- Needed: 100,000 a year, two in each gearbox, facing each other.
- Runs free on a shaft until a sliding sleeve locks it, then drives the shaft.
- Datum: the point where the two shaft axes cross at 90°; distances run along the gear's axis.
- Meshes with an 11-tooth pinion, module 4, 25° pressure angle, 10 mm face, for a ratio of 14:11. Backlash of the pair is 0.2 mm.
- Bronze bush 22 × 25 × 15 with two oil grooves along its bore, from 17 to 32 mm.
- The shaft's collar, 25.8 mm across, ends at 16.85 mm and stops the gear on its inner side.
- Hardened thrust washer, 35 mm outside, at 32.55 mm.
- The sleeve has six dogs between radii 13.2 and 17, 24° wide, undercut by 8°. Their tips wait at 11 mm (10.3 to 11.7 with play) and come in to 17 mm.
- Housing walls leave a radius of 30.5 mm.
- 100 N m at the pinion pushes the gear outward with 1.94 kN. Idle, it turns at up to 4,700 rpm on the shaft, in splashed oil.

Cutting 14 bevel teeth on 100,000 gears a year is slow, so the teeth are precision forged. Their roots flare a little to leave the die. The steel is 16MnCr5, carburised to 60 HRC, because flanks and dogs both carry high contact pressure.

The gear is 59 mm across, inside the 61 mm room. Six dogs stand on its front from 17 to 12.7 mm, which leaves 1 mm to the sleeve in its nearest neutral position, and 0.85 mm when the gear lies on the shaft's collar. They are 24° wide with 36° gaps, so the sleeve's dogs enter with 12° to spare. Their flanks are undercut by 8° to match, and sloped edges at the tips turn aside a dog that meets them off centre.

Bore and back are ground after hardening, as they locate the mesh. The back bears on the washer over 398 mm²: 1,940/398 = 4.9 MPa. Two radial grooves, 0.8 mm deep, are forged across it. They fling oil outward and so draw fresh oil through the bush.

The part in CadQuery (millimetres):

```python
"""Bevel gear."""

from math import acos, asin, atan, cos, hypot, pi, radians, sin, tan
import cadquery as cq

LEAD_IN = 0.5
MODULE, PINION_TEETH, GEAR_TEETH, FACE, PRESSURE, BACKLASH = 4, 11, 14, 10, 25, 0.2
GEAR_FRONT = 17
GEAR_BACK = 32.5
GEAR_R = 29.5
GEAR_BUSH = (22, 25, 15)
OIL_GROOVES, OIL_GROOVE_R, OIL_GROOVE_DEPTH = 2, 2.5, 0.8  # across a gear's back; they fling oil out and so draw it through the bush
DOGS, DOG_ANGLE, DOG_BORE, DOG_TOP = 6, 24, 26.4, 12.7
DOG_LEAD_IN, DOG_ROOF = 0.9, 60  # height of the roof that turns a meeting dog aside, and its angle to the axis
UNDERCUT = 8  # torque pulls the dogs home; the least dovetail cutter has 8 degrees where 5 would do
GAP_ANGLE = 360 / DOGS - DOG_ANGLE


def turned(profile):
    """A solid of revolution about z from points (radius, z)."""
    return cq.Workplane("XZ").polyline(profile).close().revolve(360, (0, 0), (0, 1))


def cut_around(body, tool, count):
    """The body less the tool, repeated evenly about z."""
    for k in range(count):
        body = body.cut(tool.rotate((0, 0, 0), (0, 0, 1), 360 * k / count))
    return body


CONE = MODULE * hypot(PINION_TEETH, GEAR_TEETH) / 2


def cone_angles(teeth):
    """Root, pitch and tip cone, in radians."""
    pitch = asin(MODULE * teeth / 2 / CONE)
    return pitch - atan(1.1 * MODULE / CONE), pitch, pitch + atan(0.9 * MODULE / CONE)


def cone_point(teeth, angle, distance):
    """(radius, z) on the cone of that angle, at a cone distance."""
    length = distance / cos(angle - cone_angles(teeth)[1])
    return length * sin(angle), length * cos(angle)


def back_cone(teeth, r):
    pitch = cone_angles(teeth)[1]
    return r, (CONE - r * sin(pitch)) / cos(pitch)


def tooth_gap(teeth):
    """One gap between spherical involutes, about +x; the apex is the origin. The roots flare for the die."""
    root, pitch, tip = cone_angles(teeth)
    base = asin(sin(pitch) * cos(radians(PRESSURE)))

    def involute(a):
        return acos(cos(a) / cos(base)) / sin(base) - acos(tan(base) / tan(a))

    def half(a):
        return (pi / 2 + BACKLASH / 2 / MODULE) / teeth + involute(a) - involute(pitch)

    start, end = base + 0.012, tip + 0.02
    flank = [(root, half(start) - 0.16 * (start - root) / sin(root))] + [(a, half(a)) for a in (start, (start + end) / 2, end)]
    normal = cq.Vector(sin(pitch), 0, cos(pitch))
    sections = []
    for distance in (CONE - FACE - 1.2, CONE + 1):
        rays = [[cq.Vector(sin(a) * cos(h), s * sin(a) * sin(h), cos(a)) for a, h in flank] for s in (1, -1)]
        left, right = [[v * (distance / v.dot(normal)) for v in points] for points in rays]
        sections.append(cq.Wire.assembleEdges([
            cq.Edge.makeLine(right[0], left[0]),
            cq.Edge.makeLine(left[0], left[1]),
            cq.Edge.makeThreePointArc(left[1], left[2], left[3]),
            cq.Edge.makeLine(left[3], right[3]),
            cq.Edge.makeThreePointArc(right[3], right[2], right[1]),
            cq.Edge.makeLine(right[1], right[0]),
        ]))
    return cq.Workplane(obj=cq.Solid.makeLoft(sections, True))


def bevel_blank(teeth, crown, front, back):
    """front and back: the profile from the axis to the toe, and from behind the heel to the axis."""
    tip = cone_angles(teeth)[2]
    blank = turned([*front, cone_point(teeth, tip, CONE - FACE), (crown - 0.2, (crown - 0.2) / tan(tip)), back_cone(teeth, crown), *back])
    return cut_around(blank, tooth_gap(teeth), teeth)


def toe_at(teeth, z):
    pitch = cone_angles(teeth)[1]
    return (CONE - FACE - z * cos(pitch)) / sin(pitch), z


def gear_forging():
    front = [(0, GEAR_FRONT + 2), (8.5, GEAR_FRONT + 2), (10, DOG_TOP - 1), (15.8, DOG_TOP - 1), (16.5, 18.8), toe_at(GEAR_TEETH, 18.8)]
    back = [back_cone(GEAR_TEETH, 23.8), (20.5, 28), (20, GEAR_BACK + 1), (10, GEAR_BACK + 1), (8.5, GEAR_BACK - 6), (0, GEAR_BACK - 6)]
    groove = (
        cq.Workplane("YZ", origin=(7.5, 0, GEAR_BACK + OIL_GROOVE_R - OIL_GROOVE_DEPTH))
        .circle(OIL_GROOVE_R)
        .extrude(15)
    )
    return cut_around(bevel_blank(GEAR_TEETH, GEAR_R, front, back), groove, OIL_GROOVES)


def dog_gap(reach, depth):
    """One gap between dogs, about +x and up from z = 0: roofs at its mouth, undercut flanks beyond."""
    half = radians(GAP_ANGLE / 2)

    def outline(z, grow):
        x0, x1 = 10 * cos(half) - grow, reach * cos(half) + grow
        y0, y1 = [x * tan(half) + grow / cos(half) for x in (x0, x1)]
        return cq.Wire.makePolygon([cq.Vector(*p) for p in ((x0, -y0, z), (x1, -y1, z), (x1, y1, z), (x0, y0, z))], close=True)

    sections = [
        outline(0, DOG_LEAD_IN * tan(radians(DOG_ROOF))),
        outline(DOG_LEAD_IN, 0),
        outline(depth, (depth - DOG_LEAD_IN) * tan(radians(UNDERCUT))),
    ]
    return cq.Workplane(obj=cq.Solid.makeLoft(sections, True))


# the forging, faced at both ends
gear = gear_forging().intersect(
    cq.Workplane("XY", origin=(0, 0, DOG_TOP)).circle(GEAR_R + 1).extrude(GEAR_BACK - DOG_TOP)
)
gear = cut_around(gear, dog_gap(17.5, GEAR_FRONT - DOG_TOP).translate((0, 0, DOG_TOP)), DOGS)
r = GEAR_BUSH[1] / 2
gear = gear.cut(
    turned([(0, DOG_TOP), (DOG_BORE / 2, DOG_TOP), (DOG_BORE / 2, GEAR_FRONT), (r, GEAR_FRONT), (r, GEAR_BACK - LEAD_IN), (r + LEAD_IN, GEAR_BACK), (0, GEAR_BACK)])
)

result = gear
```
